The top of a hand blender's grip needs a closure that also shows which of five lamps is lit. The housing's two halves close round it, with a 38.4 mm opening and, 5.8 mm below the cap's top face, the floor of a groove 41.6 mm across and 1.8 mm high with a 4 mm key at the rear that reaches in to 19.4 mm from the axis. It carries a clear polycarbonate window, 20.9 x 3.4 mm with a flat flange of 24 x 6.5 mm behind it, centred 5 mm in front of the axis, and a 33 x 18 mm lamp board whose face lies 7 mm under the top, held by 2.2 mm screws 12.5 mm either side of the axis and 3 mm behind it; mains wiring runs below, hands are wet, and 150,000 are made a year.

Black flame-retardant polycarbonate suits the mains parts below, and it is the window's own material, so the two can be welded by ultrasound without glue. The cap is injection moulded and parted under its flange.

It is a shallow cup, 38 mm across with a 2 mm top. The flange, 41.2 mm across and 1.6 mm high, drops into the housing's groove and is trapped when the halves close, so the cap needs no screws of its own. A keyway 4.3 mm wide at the rear stops it turning and keeps the window to the front.

The slot for the window is 21 x 3.5 mm, 0.05 mm clear all round. The window's flange overlaps it by 1.5 mm. Between two flat faces, with no ridge to melt first, the weld would be patchy and could let water through to the mains parts. So the cap's underside has a pointed ridge all round the slot, 0.4 mm high and 0.8 mm wide at its foot, with its crest 0.75 mm from the slot's edge, in the middle of the overlap. Two bosses reach down to the lamp board. Their pilot holes stop 1.4 mm short of the outer face, so no screw hole lets water in.

The part in FreeCAD (millimetres):

```python
"""Top cap."""

import FreeCAD as App
import Part
from FreeCAD import Vector

KEY_W = 4
CAP_R, CAP_T, CAP_FLANGE_R, CAP_H, LAMP_DROP = 19, 2, 20.6, 5.7, 7
WINDOW = (21, 3.5)
WINDOW_Y = -5
RIDGE_H, RIDGE_AT = 0.4, 0.75  # weld ridge: its height, and its crest's distance from the window's slot
LAMP_SCREWS = [(-12.5, 3), (12.5, 3)]


def circles(shape, radius):
    """Circular edges of the given radius."""
    return [e for e in shape.Edges if isinstance(e.Curve, Part.Circle) and abs(e.Curve.Radius - radius) < 1e-6]


def slot(length, width, z, depth):
    """Slot around the window's centre, going down from z."""
    x, r = (length - width) / 2, width / 2
    front, back = WINDOW_Y - r, WINDOW_Y + r
    outline = [
        Part.LineSegment(Vector(-x, front, z), Vector(x, front, z)),
        Part.Arc(Vector(x, front, z), Vector(x + r, WINDOW_Y, z), Vector(x, back, z)),
        Part.LineSegment(Vector(x, back, z), Vector(-x, back, z)),
        Part.Arc(Vector(-x, back, z), Vector(-x - r, WINDOW_Y, z), Vector(-x, front, z)),
    ]
    return Part.Face(Part.Wire([c.toShape() for c in outline])).extrude(Vector(0, 0, -depth))


profile = [(0, 0), (CAP_R, 0), (CAP_R + 0.1, 1.6 - CAP_H), (CAP_FLANGE_R - 0.05, 1.6 - CAP_H), (CAP_FLANGE_R, -CAP_H),
           (CAP_R - 1.6, -CAP_H), (CAP_R - 1.7, -CAP_T), (0, -CAP_T), (0, 0)]
cap = Part.Face(Part.makePolygon([Vector(x, 0, z) for x, z in profile])).revolve(Vector(0, 0, 0), Vector(0, 0, 1), 360)
cap = cap.makeFillet(0.6, circles(cap, CAP_R - 1.7))
cap = cap.makeFillet(0.8, circles(cap, CAP_R))

window = slot(*WINDOW, 0, CAP_T)
cap = cap.cut(window)

# The ridge melts first when the window is welded in; its sides slope at 45 degrees to a crest 0.05 wide
outer, inner = (
    slot(WINDOW[0] + 2 * out, WINDOW[1] + 2 * out, -CAP_T, RIDGE_H)
    for out in (RIDGE_AT + RIDGE_H, RIDGE_AT - RIDGE_H)
)
ridge = outer.cut(inner)
crest = min(ridge.Faces, key=lambda f: f.CenterOfMass.z)
ridge = ridge.makeChamfer(RIDGE_H - 0.025, crest.Edges)
cap = cap.fuse(ridge)

posts = [Part.makeCone(2.3, 2.4, LAMP_DROP - CAP_T, Vector(x, y, -LAMP_DROP)) for x, y in LAMP_SCREWS]
bores = [Part.makeCone(0.9, 0.84, LAMP_DROP - 1.4, Vector(x, y, -LAMP_DROP)) for x, y in LAMP_SCREWS]
cap = cap.multiFuse(posts)
cap = cap.cut(bores)

keyway = Part.makeBox(KEY_W + 0.3, 2.8, 1.6, Vector(-(KEY_W + 0.3) / 2, CAP_FLANGE_R - 2.8 / 2, -CAP_H))
cap = cap.cut(keyway)

result = cap.removeSplitter()
Part.show(result)
```
